- A battery's monitoring leads must be soldered, but its cell links are aluminium, which does not take ordinary solder. This part makes the connection.
- Link: a flat aluminium strip, about 8.5 mm wide and 30 long. The part is fixed to it before the link goes onto the cells.
- Lead: it starts with a small fuse whose wire, 0.6 mm thick, runs along the strip. The fuse's body begins 11.5 mm from the middle of that joint.
- The lead is soldered on afterwards, which must not depend on heating the whole link.
- Current: 0.1 A; the fuse is rated 1 A.
- A sealing bead, 8 mm wide and 5 high, later covers both joints.
- 17 per module, 68,000 a year.

Nickel 200 welds ultrasonically to aluminium and takes solder, so it can stand between the two. A progressive die stamps the tab from 0.3 mm strip, which suits 68,000 a year.

- **Pad, 5 × 5 mm.** It is the weld area and leaves room for the bead on both sides. A 1.5 mm pilot hole places it in the die.
- **Neck, 1.8 mm wide.** It slows the solder heat on its way to the weld. Over its 2 mm of length, with 200 K across it, about 70 × 0.54e-6 / 0.002 × 200 = 4 W flows away. Neck and cradle also lie flat on the link and pass heat straight down: over 1.8 × 5 = 9 mm², at some 10,000 W/m²K for a dry joint that the iron presses together, up to 9e-6 × 10,000 × 200 = 18 W. An 80 W soldering iron supplies these 22 W, so the link need not be heated as a whole. At the fuse's 1 A it carries 1 / 0.54 = 1.9 A/mm².
- **Cradle, 3 mm long.** Its two folded walls stand 1.8 mm high and 2.4 mm apart. The 0.6 mm wire lies between them while the solder fills round it. The neck is just as wide as the cradle's flat floor, so it stays clear of both folds.
- **Length, 10 mm.** The cradle ends 7.5 mm from the weld's centre, 4 mm short of the fuse.

The part in build123d (millimetres):

```python
"""Sense tab. Nickel, which takes solder: its pad is welded to an aluminium link, and its fuse lies toward +y."""

from build123d import *

TAB_T = 0.3
TAB_PAD = 5
TAB_R = 1
TAB_PILOT = 1.5
TAB_NECK = 1.8
CRADLE_AT, CRADLE_L, CRADLE_H = 4.5, 3, 1.8  # the fuse of a sense lead is soldered into this part of its tab


def bent_section(plane, points, thickness, radius):
    """The section of a sheet whose middle line runs through the points."""
    line = [Vector(point) for point in points]
    ways = [(b - a).normalized() for a, b in zip(line, line[1:])]
    left, right = [], []
    for point, before, after in zip(line, ways[:1] + ways, ways + ways[-1:]):
        mitre = Vector(0, 0, thickness / 2).cross(before + after) / (1 + before.dot(after))
        left.append((point + mitre, before.cross(after).Z))
        right.insert(0, (point - mitre, after.cross(before).Z))
    with BuildSketch(plane) as section:
        Polygon(*[corner for corner, _ in reversed(left + right)], align=None)
        for corner, inward in left[1:-1] + right[1:-1]:
            fillet(section.vertices().sort_by_distance(corner)[0], radius if inward > 0 else radius + thickness)
    return section.sketch


side, half = TAB_NECK / 2 + 1.5 * TAB_T, TAB_T / 2
with BuildPart() as tab:
    with BuildSketch():
        RectangleRounded(TAB_PAD, TAB_PAD, TAB_R)
        Rectangle(TAB_NECK, CRADLE_AT, align=(Align.CENTER, Align.MIN))
        Circle(TAB_PILOT / 2, mode=Mode.SUBTRACT)
    extrude(amount=TAB_T)
    line = [(-side, CRADLE_H), (-side, half), (side, half), (side, CRADLE_H)]
    extrude(bent_section(Plane.XZ.offset(-CRADLE_AT), line, TAB_T, TAB_T), CRADLE_L, dir=(0, 1, 0))

result = tab.part
```
